Five 120 mm discs lie on a turning plate in a CD changer's tray. z is measured up from the tray's floor, radii from the plate's axis; mm.
- Post: diameter 8, shoulder at z 1.95, top at z 13 under an 11 mm screw head.
- Drive: pinion of 14 teeth, module 1.5, 94.5 from the axis, z 0 to 8.
- Four steadying posts at radius 74 end at z 8.8.
- Tray wall: radius 168.8. Keep below z 15.
- At one station a spindle with a 28 mm turntable swings up: it enters the disc's hole at radius 103.8 and stands at 105.7. A pickup 26 wide runs outward from it. The turntable recentres discs up to 2.7 off.
- A pointed blade, 9 wide and 3 thick, rises at radius 120, 36° from the spindle, and locks the plate. It swings 3 mm front to back.
- A reflective sensor below radius 60, 36° from the spindle on the other side, must count stations and know the first.
- Need: 100,000 a year.

A pocket radius of 105 mm, between the ends of the spindle's swing, puts pocket centres 123.4 mm apart. Pockets 122 mm wide at the top leave a 1.4 mm web, and the plate comes out 336 mm across, inside the tray's wall.

It is one ABS injection moulding with the hub and a 112-tooth ring gear underneath, so pockets and teeth cannot slip against each other. Pocket walls slope 14° and guide a disc down to a floor 121 mm wide. With 0.5 mm of play there, and the spindle up to 1.2 mm from the pocket's centre, a disc lies at most 1.7 mm off, within the spindle's 2.7 mm catch.

A 33 mm slot in each pocket lets turntable and pickup rise. It runs out through the rim but starts at radius 88.5, outside the gear, so the ring stays whole. Five slots, 9.4 mm wide and 10 mm long, take the swinging blade. Five sensor holes mark the stations; one is 5 mm wide and the others 3 mm, which identifies the first.

The model, in CadQuery:

```python
"""Carousel, about its axis. The tray's floor, z 0 in the brief, is at z = 339 here (TRAY_TOP)."""

from math import atan, cos, pi, radians, sin, sqrt, tan
import cadquery as cq

RIB = 2
TRAY_Z = 337
PLATTER_Z = 348
TRAY_TOP = TRAY_Z + RIB
CAROUSEL_R, POCKETS, POCKET_R = 168, 5, 105
DISC_D = 120
POCKET_Z = PLATTER_Z + 1.8
PLATTER_TOP = PLATTER_Z + 3.8
GUIDE_D = 8
MARK_R = 60
MARK_ANGLE = 54
BIG_MODULE = 1.5
RING = 112
BACKLASH = 0.25
INDEX_ANGLE = 90 + 180 / POCKETS
INDEX_R = 120
INDEX_W = 9


def disc(d, start, end, draft, x=0, y=0):
    """A round solid from z = start to z = end; it narrows on the way by the draft."""
    height = abs(end - start)
    way = cq.Vector(0, 0, 1 if end > start else -1)
    cone = cq.Solid.makeCone(d / 2, d / 2 - height * tan(radians(draft)), height, cq.Vector(x, y, start), way)
    return cq.Workplane(obj=cone)


def polar(tool, count, start=0):
    """Copies of the tool, turned about the z axis."""
    shape = tool.val()
    return cq.Workplane("XY").polarArray(0, start, 360, count).eachpoint(lambda loc: shape.moved(loc))


def gear(module, teeth, top, bottom, draft, backlash=BACKLASH):
    """Involute teeth of 20 degrees, the first one half a pitch from +x; they narrow downwards."""
    pitch = module * teeth / 2
    base, root, tip = pitch * cos(radians(20)), pitch - 1.2 * module, pitch + 0.9 * module

    def half(r):
        roll = sqrt(max(r * r / base**2 - 1, 0))
        return pi / 2 / teeth - backlash / 4 / pitch + tan(radians(20)) - radians(20) - roll + atan(roll)

    def wedge(x, width):
        """A block with its outer face at x, leaning inwards by the draft."""
        lean = (top - bottom) * tan(radians(draft))
        corners = [(pitch - 3, top), (x, top), (x - lean, bottom), (pitch - 3, bottom)]
        return cq.Workplane("XZ").polyline(corners).close().extrude(width / 2, both=True)

    # each flank is an arc through its root, pitch and tip points
    points = [cq.Vector(r * cos(half(r)), r * sin(half(r)), 0) for r in (root, pitch, tip)]
    flank = cq.Edge.makeThreePointArc(*points)
    center, d = flank.arcCenter(), 2 * flank.radius()
    tooth = (
        wedge(tip * cos(half(tip)), 6)
        .intersect(disc(d, top, bottom, draft, center.x, center.y))
        .intersect(disc(d, top, bottom, draft, center.x, -center.y))
    )
    gap = wedge(root * cos(pi / teeth - half(root)), 3)  # the floor between two teeth

    return (
        cq.Workplane("XY", origin=(0, 0, bottom))
        .circle(pitch - 2.5)
        .extrude(top - bottom)
        .union(polar(tooth, teeth, 180 / teeth))
        .union(polar(gap, teeth))
    )


ring = gear(BIG_MODULE, RING, PLATTER_Z, PLATTER_Z - 5, 0.6)
ring = ring.cut(disc(BIG_MODULE * RING - 7, PLATTER_Z - 5, PLATTER_Z, 1))

carousel = (
    disc(2 * CAROUSEL_R, PLATTER_Z, PLATTER_TOP, 1)
    .union(ring)
    .union(disc(12.5, PLATTER_Z, TRAY_TOP + 2, 1))
    .cut(disc(GUIDE_D + 0.25, TRAY_TOP + 2, PLATTER_TOP, 0.5))
)

pocket = disc(DISC_D + 2, PLATTER_TOP, POCKET_Z, 14, POCKET_R)
carousel = carousel.cut(polar(pocket, POCKETS, 90))

# the turntable and pickup rise here
slot = (
    cq.Workplane("XY", origin=(POCKET_R + (90 - 16.5) / 2, 0, PLATTER_TOP))
    .placeSketch(cq.Sketch().rect(90 + 16.5, 33).vertices().fillet(16))
    .extrude(PLATTER_Z - PLATTER_TOP, taper=1)
)
carousel = carousel.cut(polar(slot, POCKETS, 90))

# for the lift's blade; wider at the top
x, y = INDEX_R * cos(radians(INDEX_ANGLE)), INDEX_R * sin(radians(INDEX_ANGLE))
flare = 2 * (PLATTER_TOP - PLATTER_Z) * tan(radians(1))
blade = (
    cq.Workplane("XY", origin=(x, y - 1, PLATTER_TOP))
    .rect(INDEX_W + 0.4 + flare, 10 + flare)
    .extrude(PLATTER_Z - PLATTER_TOP, taper=1)
)
carousel = carousel.cut(polar(blade, POCKETS))

# a wider hole marks the first pocket
for d, count in (3, POCKETS), (5, 1):
    marks = (
        cq.Workplane("XY", origin=(0, 0, PLATTER_Z))
        .polarArray(MARK_R, MARK_ANGLE, 360, count)
        .circle(d / 2)
        .extrude(PLATTER_TOP - PLATTER_Z)
    )
    carousel = carousel.cut(marks)

result = carousel
```
